This cover closes a floor robot's left wheel well from above and holds the swinging wheel arm down in its bearings. Datum: robot centre at floor level; x left, y rearward, z up, in mm.

The chassis well is open at z = 32, inside x 95.4 to 135.3 and y −71 to 37.5. Its bosses take 3 mm screws at (88.5, −30), (142.5, 17) and (112, 44.5). The arm pivots at y −55, z 32, on a 27.4 journal at the inboard wall and a 7 trunnion outboard; the chassis has the lower half-seats.

The wheel is 70 across, x 98 to 115, with its axle 55 behind the pivot. It must stop at axle height 35 and 26 lower. The arm's top reaches z = 58 at the upper stop. Its 3 thick finger, x 116 to 119, tapers from 12 wide at the pivot to 8 at the spring's eye, 38 above the pivot, and ends in a round 4 higher. It stands upright when the axle is at height 22. A spring pulls it rearward with 8.4 N toward (130, 26, 70).

A microswitch with two 2 mm holes, 6.5 apart, senses the finger near y −38. Tyre load is 16 N; the ceiling is at z = 78. We need 60,000 a year.

The cover has to be bearing cap, end stop and spring anchor at once, so I mould it in ABS with 2 mm walls.

It parts at z = 32, through the pivot's axis. Upper half-seats of 27.7 and 7.3 mm then close over journal and trunnion with 0.3 mm of play, and the arm drops in from above before the cover goes on.

The roof's underside lies at 58, where the arm meets it: that is the upper stop. The finger passes through a slot 5.5 mm wide, and the slot's rear end stops it when the wheel has dropped 26 mm. No separate stops are needed.

Over the wheel the roof rises into a hood of 37 mm inner radius, 2 mm clear of the tyre and 4 mm under the ceiling.

The spring's anchor is a blade 2.6 × 13 mm with a 3 mm eye. The pull bends it at the roof: 8.4 × 10 / 73 = 1.2 MPa, plus about 0.8 MPa because the spring slants sideways. Two pegs locate the switch.

The part in FreeCAD (millimetres):

```python
"""Left wheel housing. Its roof is the arm's upper stop, and the end of the slot its lower one."""

import FreeCAD as App
import Part
from FreeCAD import Vector
from math import asin, cos, degrees, radians, sin, tan


def both(x, y):
    return [(x, y), (-x, y)]


def polar(angle, r, about=(0, 0)):
    return (about[0] + r * cos(radians(angle)), about[1] + r * sin(radians(angle)))


def centres(stage):
    module, pinion, wheel = stage
    return module * (pinion + wheel) / 2


def tip(stage):
    """The room that a stage's wheel takes."""
    return stage[0] * (stage[2] / 2 + 1)


WALL, DRAFT = 2, 0.6
GLUE = 0.06
LARGE = 3  # thread-forming screws
EAR, EAR_D = 2.5, 8  # lug under a screw head
PIN_D = 2
R, TOP = 165, 82
DROP = 13
MICRO_PEGS = both(3.25, -1.5)
WHEEL_D = 70
PIVOT_Y, PIVOT_Z, ARM_L, WHEEL_TRAVEL = -55, 32, 55, 26
ARM_UP, ARM_POSE, ARM_DOWN = (degrees(asin((WHEEL_D / 2 - drop - PIVOT_Z) / ARM_L)) for drop in (0, DROP, WHEEL_TRAVEL))
WHEEL_STAGES = [(0.5, 12, 36), (0.5, 14, 38), (0.6, 14, 42), (0.8, 13, 34)]  # module, pinion, wheel: 64 to 1
THIRD_SHAFT = polar(155, centres(WHEEL_STAGES[3]), (ARM_L, 0))
ARM_X = 116
ARM_FLOOR = 3
GEAR_ROOM = 0.8 + WALL
JOURNAL_D, TRUNNION_D, PIVOT_PLAY = 27.4, 7, 0.3
FINGER_R, FINGER_ROOT, FINGER_TIP, SPRING_EYE = 38, 6, 4, 3  # the spring hooks through an eye in the finger, and one in the anchor
FINGER_TAPER = degrees(asin((FINGER_ROOT - FINGER_TIP) / FINGER_R))
SPRING_ENDS = [(ARM_X + ARM_FLOOR / 2, PIVOT_Y + FINGER_TIP, PIVOT_Z + FINGER_R), (130, 22, PIVOT_Z + FINGER_R)]
ANCHOR_T, ANCHOR_L = 2.6, 13
WELL = (95.4, 135.3, -71, 37.5)  # inside of the wheel housing
WELL_EARS = [(88.5, -30), (142.5, 17), (112, 44.5)]
ROOF = PIVOT_Z + THIRD_SHAFT[0] * sin(radians(ARM_UP)) + THIRD_SHAFT[1] * cos(radians(ARM_UP)) + tip(WHEEL_STAGES[2]) + GEAR_ROOM
FINGER_LEAN = radians(ARM_POSE - ARM_DOWN - FINGER_TAPER)  # of its rear edge at the lower stop
SLOT_END = PIVOT_Y + (ROOF + WALL - PIVOT_Z) * tan(FINGER_LEAN) + FINGER_ROOT / cos(FINGER_LEAN)
DROP_SWITCH = (111, -37.9)


def rect(x0, x1, y0, y1, z, r=0):
    """A rectangular wire at height z, with corners of radius r."""
    if not r:
        return Part.makePolygon([Vector(x0, y0, z), Vector(x1, y0, z), Vector(x1, y1, z), Vector(x0, y1, z), Vector(x0, y0, z)])
    corners = [(x1 - r, y1 - r), (x0 + r, y1 - r), (x0 + r, y0 + r), (x1 - r, y0 + r)]
    arcs = [Part.makeCircle(r, Vector(x, y, z), Vector(0, 0, 1), 90 * n, 90 * n + 90) for n, (x, y) in enumerate(corners)]
    edges = []
    for arc, following in zip(arcs, arcs[1:] + arcs[:1]):
        edges += [arc, Part.makeLine(arc.Vertexes[-1].Point, following.Vertexes[0].Point)]
    return Part.Wire(edges)


def slot(a, b, d, z0, z1):
    a, b = Vector(a[0], a[1], z0), Vector(b[0], b[1], z0)
    along = (b - a).normalize() * (d / 2)
    across = Vector(-along.y, along.x, 0)
    outline = Part.Wire([
        Part.makeLine(a - across, b - across),
        Part.Arc(b - across, b + along, b + across).toShape(),
        Part.makeLine(b + across, a + across),
        Part.Arc(a + across, a - along, a - across).toShape(),
    ])
    return Part.Face(outline).extrude(Vector(0, 0, z1 - z0))


def prism(x0, x1, y0, y1, z0, z1, r=0, draft=DRAFT):
    """A block that is true to size at z0 and narrows toward z1 by the draft."""
    inset = abs(z1 - z0) * tan(radians(draft))
    end = rect(x0 + inset, x1 - inset, y0 + inset, y1 - inset, z1, r - inset if r else 0)
    return Part.makeLoft([rect(x0, x1, y0, y1, z0, r), end], True, True)


def rod(d, y, z, x0, x1):
    """A cylinder along x, with its seam at the bottom."""
    return Part.makeCylinder(d / 2, x1 - x0, Vector(x1, y, z), Vector(-1, 0, 0))


DROP_PLACE = App.Placement(Vector(*DROP_SWITCH, ROOF + WALL), App.Rotation(Vector(0, 0, 1), 180))


def pivot_seats():
    """The split bearings of a suspension arm."""
    return [rod(JOURNAL_D + PIVOT_PLAY, PIVOT_Y, PIVOT_Z, WELL[0] - 3, WELL[0] + 3),
            rod(TRUNNION_D + PIVOT_PLAY, PIVOT_Y, PIVOT_Z, WELL[1] - 1, WELL[1] + 3)]


def wheel_hood(inset):
    """The housing's outer form, or its inner one a wall further in."""
    grow, arch = WALL - inset, WHEEL_D / 2 + 2 + WALL - inset
    hood = prism(WELL[0] - grow + 0.3, ARM_X + grow + 1, -36, 36, ROOF - 3, TOP).common(rod(2 * arch, 0, WHEEL_D / 2, 0, R))
    well = prism(WELL[0] - grow, WELL[1] + grow, WELL[2] - grow, WELL[3] + grow, PIVOT_Z, ROOF + grow, 1.2 + grow)
    return well.fuse(hood).removeSplitter()


middle = ((WELL[0] + WELL[1]) / 2, 0)
part = wheel_hood(0)
for x, y in WELL_EARS:
    part = part.fuse(slot((x, y), (x, y - 8) if y > WELL[3] else (middle[0], y), EAR_D, PIVOT_Z, PIVOT_Z + EAR))
part = part.removeSplitter()
part = part.cut(wheel_hood(WALL))
for x, y in WELL_EARS:
    part = part.cut(Part.makeCylinder((LARGE + 0.4) / 2, EAR, Vector(x, y, PIVOT_Z)))
for seat in pivot_seats():
    part = part.cut(seat)
part = part.cut(Part.makeBox(ARM_FLOOR + 2.5, SLOT_END - (PIVOT_Y - 13), WALL, Vector(ARM_X - 1, PIVOT_Y - 13, ROOF)))

x, y, z = SPRING_ENDS[1]
anchor = prism(x - ANCHOR_T / 2, x + ANCHOR_T / 2, y, y + ANCHOR_L, z + FINGER_TIP, ROOF + WALL, draft=-DRAFT)
part = part.fuse(anchor)
part = part.cut(rod(SPRING_EYE, y + FINGER_TIP, z, x - ANCHOR_T, x + ANCHOR_T))
for x, y in MICRO_PEGS:
    part = part.fuse(Part.makeCylinder((PIN_D - GLUE) / 2, 3, DROP_PLACE.multVec(Vector(x, y, 0))))

result = part.removeSplitter()
Part.show(result)
```
